- A fixed guard and a sliding door stand one behind the other. With the door run out, their round upper corners leave a notch that opens into a robot's space. This part screens it from inside.
- Datum: y from the cabinet's front, z from the floor.
- Both corners have a radius of 130: the guard's is centred at y = 1,397.5, z = 1,915, and that of the run-out door at y = 1,614, z = 1,905. The notch is deepest near y = 1,509, about 63 mm below the guard's top at z = 2,045.
- It hangs from a flat steel roof whose underside is at z = 2,045, from y = 972 to 1,400.
- Drawn in, a hood's bend surrounds its rear end: inner radius 127.7, centre at y = 1,520, z = 1,923.6.
- Three M6 screws with 10.5 mm heads, at y = 1,230, 1,310 and 1,390, z = 1,999.5, are fitted through its plane.
- 100 a year.

The screen is a flat strip, laser-cut from 2.28 mm DC01 and welded along its upper edge to the roof. It hangs 115 mm down, so it goes on more than 50 mm below the notch's deepest point.

Its rear end is set by the hood. The strip starts just behind the cabinet, at y = 972, and runs past the roof's end to 1,590. With a square upper corner it would have to end at 1,540: there the corner is 123 mm from the centre of the hood's bend, which leaves 4.6 to the sheet, and 20 mm more would touch. Beyond that end a rest of the notch would stay unscreened, 74 mm long, and it isn't shallow: at y = 1,540 the door's corner is still 33 mm below the guard's top, so fingers could reach the robot's space. The upper rear corner is therefore rounded to a radius of 123 about the centre of the hood's bend, which keeps 4.7 to the sheet all along. At 1,590 the strip's edge has dipped below the door's corner, so a longer strip would screen no more. The rest is at most about 14 mm deep, near y = 1,580. The run-out hood's roof lies another 6.3 mm above the guard's top, so an opening of up to about 21 mm is left, which still lets a finger in; how near the robot comes to it is to be judged on the first cell.

Three 12 mm holes let the screws' heads and the key pass. The two lower corners have a radius of 15, since a setter's arm can brush them.

The part in FreeCAD (millimetres):

```python
"""Tunnel valance. Drawn in the cell's y and z."""

import FreeCAD as App
import Part
from FreeCAD import Vector

SKIN = 2.28
CAB_D = 970
GUARD = (555, 1945, 130, 75)
GUARD_Y = 1250
GUARD_Z = 1072.5
GUARD_TOP = GUARD_Z + GUARD[1] / 2
TRACK_Z = 927
TRACK_HOLES = (-20, 60, 140)
TUNNEL_Y = (CAB_D + 2, 1400)
VALANCE_TO, VALANCE_H = 1590, 115  # it covers most of the notch between the round corners of guard and door
HOOD_BEND, REAR_R = (1520, 1923.6), 123  # centre of the drawn-in hood's bend, and the radius about it that clears the sheet


def drill(shape, d, spots, deep=40):
    """Holes that reach so deep to both sides of their spots."""
    return shape.cut([Part.makeCylinder(d / 2, 2 * deep, Vector(x, y, -deep)) for x, y in spots])


low = GUARD_TOP - VALANCE_H
valance = Part.makeBox(VALANCE_TO - TUNNEL_Y[0], VALANCE_H, SKIN, Vector(TUNNEL_Y[0], low, 0))
corners = [
    e for e in valance.Edges
    if abs(e.CenterOfMass.z - SKIN / 2) < 0.001 and abs(e.CenterOfMass.y - low) < 0.001
]
valance = valance.makeFillet(15, corners)

bend = Vector(*HOOD_BEND, 0)
rear = Part.makeBox(2 * REAR_R, 2 * REAR_R, SKIN, bend).cut(Part.makeCylinder(REAR_R, SKIN, bend))
valance = valance.cut(rear)  # the upper rear corner follows the hood's bend

valance = drill(valance, 12, [(GUARD_Y + u, GUARD_Z + TRACK_Z) for u in TRACK_HOLES])  # the way to the screws of the door's upper rail

result = valance.removeSplitter()
Part.show(result)
```
